- Turns a throwing head 18 degrees each way and tells a switch where the middle is.
- Datum: the spindle's flange face and axis. The motor's side is "behind".
- Spindle: spigot 48.1 mm; three M3 threads on a 30.5 mm radius, one of them straight ahead.
- The head's base clamps down at 3.5 mm. Its skirt passes at 5.7 mm, out to a 50 mm radius.
- Pinion: 24 teeth, module 1, brass, 72 mm behind, teeth from −0.3 to 5.7 mm.
- Stops: faces 42 degrees either side of the rear line, at 42 to 47 mm radius. They must end the travel between 21 and 22 degrees.
- Optical switch: slot 3.2 mm wide at 52 mm radius behind, arms from −16.3 to −8.3 mm.
- Deck floor between wheel and switch: from −3.3 to −0.8 mm, with a curved slot 4 mm wide at 52 mm radius, 25 degrees either side of the rear line.
- 2.3 N m at most; dry.
- 1,500 a year.

The centres fix a 120-tooth wheel (2 × 72 − 24), but only a slice of it ever meets the pinion. Fourteen teeth cover 42 degrees, so a tooth is still in mesh at the stops. The slice's straight sides lie 20.6 degrees either side of the rear line and meet the stop faces after 21.4 degrees of travel. No extra stop lugs are needed.

I mould it in acetal, which runs dry on brass. The tooth force is 2.3 / 0.06 = 38 N, about 16 MPa.

The body is 3.5 mm thick, as the clamped joint requires. The toothed rim is 5 mm thick for more tooth width, and it rises only outside a 56.7 mm radius, clear of the head's skirt.

A vane 1.8 mm thick hangs 13.3 mm down at 52 mm radius. It reaches 5 mm into the switch, with 0.7 mm on each side. Moulded on, it cannot shift against the teeth.

CAD program (FreeCAD, mm):

```python
"""Pan sector. The spindle's flange face is at z = 53.3, its axis is the z axis, and behind is -x."""

import math
import FreeCAD as App
import Part
from FreeCAD import Vector

SLIGHT = 0.6  # draft on ribs, bosses and in bores
CLEAR = {2.2: 2.6, 2.5: 2.9, 2.9: 3.4, 3: 3.4, 3.5: 4, 4: 4.5, 6: 6.6}
SPINDLE_SPIGOT_D = 48.1
TURRET_SCREW_R, TURRET_SCREW_ANGLES = 30.5, (0, 120, 240)
PAN_M = 1
PAN_WHEEL_TEETH = 120
SECTOR_TEETH = 14
SECTOR_Z = 53.3
SECTOR_T = 3.5
SECTOR_W = 5
SECTOR_HUB_D = 70
VANE_R = 52
HOME_Z = 37


def polar(r, angle, z=0):
    return Vector(r * math.cos(math.radians(angle)), r * math.sin(math.radians(angle)), z)


def lean(height, draft):
    return height * math.tan(math.radians(draft))


def oblong(x0, x1, y0, y1, z, inset=0.0):
    x0, x1, y0, y1 = x0 + inset, x1 - inset, y0 + inset, y1 - inset
    return Part.makePolygon([Vector(x0, y0, z), Vector(x1, y0, z), Vector(x1, y1, z), Vector(x0, y1, z), Vector(x0, y0, z)])


def flank(module, teeth, r, backlash):
    """Half the angle of a 20 degree involute tooth at radius r."""
    involute = lambda a: math.tan(a) - a
    base = module * teeth / 2 * math.cos(math.radians(20))
    return math.degrees((math.pi / 2 - backlash / module) / teeth + involute(math.radians(20)) - involute(math.acos(min(base / r, 1))))


def tooth_edges(module, teeth, middles, backlash=0.15):
    """The edges of the teeth at those angles, each with the root that follows it."""
    pitch, edges = module * teeth / 2, []
    radii = (pitch - 1.25 * module, pitch, pitch + module)
    for middle in middles:
        rising, falling = ([polar(r, middle + way * flank(module, teeth, r, backlash)) for r in radii] for way in (-1, 1))
        following = polar(radii[0], middle + 360 / teeth - flank(module, teeth, radii[0], backlash))
        edges += [
            Part.Arc(*rising).toShape(),
            Part.LineSegment(rising[2], falling[2]).toShape(),
            Part.Arc(*falling[::-1]).toShape(),
            Part.LineSegment(falling[0], following).toShape(),
        ]
    return edges


SECTOR_HALF = 180 * SECTOR_TEETH / PAN_WHEEL_TEETH

teeth = tooth_edges(PAN_M, PAN_WHEEL_TEETH, [180 - SECTOR_HALF + 360 * (k + 0.5) / PAN_WHEEL_TEETH for k in range(SECTOR_TEETH)], 0.12)[:-1]
top, root = SECTOR_Z + SECTOR_T, PAN_M * (PAN_WHEEL_TEETH / 2 - 1.25)

start = teeth[0].valueAt(teeth[0].FirstParameter)
end = teeth[-1].valueAt(teeth[-1].LastParameter)
sides = [Part.LineSegment(end, Vector(0, 0, 0)).toShape(), Part.LineSegment(Vector(0, 0, 0), start).toShape()]
profile = Part.Face(Part.Wire(teeth + sides))
profile.translate(Vector(0, 0, SECTOR_Z))
sector = profile.extrude(Vector(0, 0, SECTOR_W))
sector = sector.cut(Part.makeCylinder(root - 2, SECTOR_W - SECTOR_T, Vector(0, 0, top)))

hub = Part.makeCone(SECTOR_HUB_D / 2, SECTOR_HUB_D / 2 - lean(SECTOR_T, SLIGHT), SECTOR_T, Vector(0, 0, SECTOR_Z))

# vane for the home switch
vane_end = HOME_Z + 3
vane = Part.makeLoft([
    oblong(-VANE_R - 0.9, -VANE_R + 0.9, -3, 3, vane_end, lean(SECTOR_Z - vane_end, SLIGHT)),
    oblong(-VANE_R - 0.9, -VANE_R + 0.9, -3, 3, SECTOR_Z),
], True, True)

sector = sector.fuse(hub).removeSplitter().fuse(vane).removeSplitter()

bores = [Part.makeCylinder((SPINDLE_SPIGOT_D + 0.3) / 2, SECTOR_T, Vector(0, 0, SECTOR_Z))]
bores += [Part.makeCylinder(CLEAR[3] / 2, SECTOR_T, polar(TURRET_SCREW_R, a, SECTOR_Z)) for a in TURRET_SCREW_ANGLES]

result = sector.cut(bores).removeSplitter()
Part.show(result)
```
